A small Queen Anne side table stands on four cabriole legs with pad feet. This is the leg for its two rear corners, 400 a year. Sizes are from the inner corner of the leg's square upper end, and from the floor.

- The table's top rests on the leg at 494 mm.
- Two aprons, 18 mm thick and 72 mm deep at the leg, meet it at right angles, flush with its upper end. Their show faces lie 27 mm out from the inner corner, and the leg should stand slightly proud of them.
- Each apron has a tenon 8 mm thick, 56 high and 19 long, in the middle of its thickness and starting 12 mm below the top. The tenons are mitred where they meet.
- The top's edge allows the leg 44 mm outwards from the corner, both ways.
- One leg may carry 200 N downwards, and a vacuum cleaner may hit the foot with 50 N, 15 mm up.
- Dark red-brown polished furniture stands beside it.

The knock on the foot sizes the slender part of the leg, and the two tenons size its upper end. Solid mahogany suits the look, and its grain runs the full length.

The post is 29 mm square, 2 mm proud of the aprons. Each mortise is 20 mm deep, 1 mm more than the tenon for glue, and leaves about 7 mm of wood towards the outside. The two run into each other, as the mitred tenons expect. Their corners are relieved, because a router can't cut them square.

Below the post the leg swells to 39 mm at the knee, thins to 18.5 at the ankle and ends in a 38 mm pad. The knock gives 50 x 135 / 976 mm³ = 6.9 MPa at 150 mm up. 200 N through the middle of the foot gives about 5 MPa at the ankle. Both are low for mahogany.

The blank is mortised while square, then carved on a CNC router from two sides with a ball cutter. All curves are therefore open ones.

CAD program (FreeCAD, mm):

```python
"""Rear leg."""

"""Each inner face of the post takes an apron's mortise."""

from math import sin, tau
import FreeCAD as App
import Part
from FreeCAD import Vector

LEG_H = 494
POST, EASE = 29, 1.5
BOARD, SETBACK = 18, 2  # the aprons' thickness, and how far they lie behind the post's outer faces
FIT = 0.1
KNEE_Z, LEG_SECTIONS = 430, 60
LEG_ROWS = [  # height; inner and outer face, from the post's inner face; corner radius
    (0, 4.5, 32, 13.5), (6, 1, 36, 17), (13, -0.5, 37.5, 18.5), (22, -1, 33, 16.5), (30, -1, 27, 13.5),
    (38, -1, 22.5, 11.5), (50, -1, 19.5, 10), (80, -1, 17.5, 9), (150, 0, 21.5, 9.5), (240, 3.5, 30, 9.5),
    (310, 6.5, 36, 8.5), (340, 7.5, 38.5, 8), (355, 6.5, 39.5, 7), (370, 3.5, 40.5, 6), (385, 1.5, 40.5, 5),
    (410, 0.5, 37.5, 3), (420, 0.2, 34.5, 2), (KNEE_Z, 0, POST, EASE)]
TENON_T = 8
TENON_L = 19
TENON_H = 56
TENON_DROP = 12
RELIEF, RELIEF_IN, GLUE_ROOM = 4.8, 1.6, 1  # at a tenon's corners, and beyond its end
MORTISE_AT = POST - SETBACK - BOARD / 2


def mortise(thickness, height, length):
    """Behind the face y = 0, with its corners relieved for a square tenon of these sizes."""
    width, tall = thickness + 2 * FIT, height + 2 * FIT
    depth = length + GLUE_ROOM
    x, z = width / 2 - RELIEF_IN, tall / 2 - RELIEF_IN
    reliefs = [
        Part.makeCylinder(RELIEF / 2, depth, Vector(i * x, 0, j * z), Vector(0, 1, 0))
        for i in (-1, 1) for j in (-1, 1)
    ]
    pocket = Part.makeBox(width, depth, tall, Vector(-width / 2, 0, -tall / 2))
    return pocket.multiFuse(reliefs).removeSplitter()


LEG_CURVE = Part.BSplineCurve()
LEG_CURVE.interpolate(
    Points=[Vector(*row[1:]) for row in LEG_ROWS], Parameters=[float(row[0]) for row in LEG_ROWS]
)


def leg_section(z):
    """Inner face, outer face and corner radius at height z, on a fair curve through the rows."""
    point = LEG_CURVE.value(min(max(z, 0), KNEE_Z))
    return point.x, point.y, point.z


def rounded_square(inner, outer, radius, z):
    """Wire at height z, from inner to outer in both x and y."""
    low, high = inner + radius, outer - radius
    corners = [(high, low, -90), (high, high, 0), (low, high, 90), (low, low, 180)]
    arcs = [
        Part.makeCircle(radius, Vector(x, y, z), Vector(0, 0, 1), angle, angle + 90)
        for x, y, angle in corners
    ]
    edges = []
    for i, arc in enumerate(arcs):
        start, end = arcs[i - 1].Vertexes[-1].Point, arc.Vertexes[0].Point
        edges += [Part.LineSegment(start, end).toShape(), arc]
    return Part.Wire(edges)


def cabriole():
    """Pad foot, ankle, knee and square post; the knee faces +x and +y."""
    sections = []
    for t in (i / LEG_SECTIONS for i in range(LEG_SECTIONS + 1)):
        z = KNEE_Z * (t - sin(tau * t) / 10)  # closer together at foot and knee
        inner, outer, radius = leg_section(z)
        sections.append(rounded_square(inner, outer, radius, z))
    curved = Part.makeLoft(sections, True, False, False, 8)
    top = max(curved.Faces, key=lambda face: face.CenterOfMass.z)
    return curved.fuse(top.extrude(Vector(0, 0, LEG_H - KNEE_Z)))


cut = mortise(TENON_T, TENON_H, TENON_L)
mortise_z = LEG_H - TENON_DROP - TENON_H / 2

leg = (
    cabriole()
    .cut(cut.rotated(Vector(0, 0, 0), Vector(0, 0, 1), -90).translated(Vector(0, MORTISE_AT, mortise_z)))
    .cut(cut.translated(Vector(MORTISE_AT, 0, mortise_z)))
)

result = leg
Part.show(result)
```
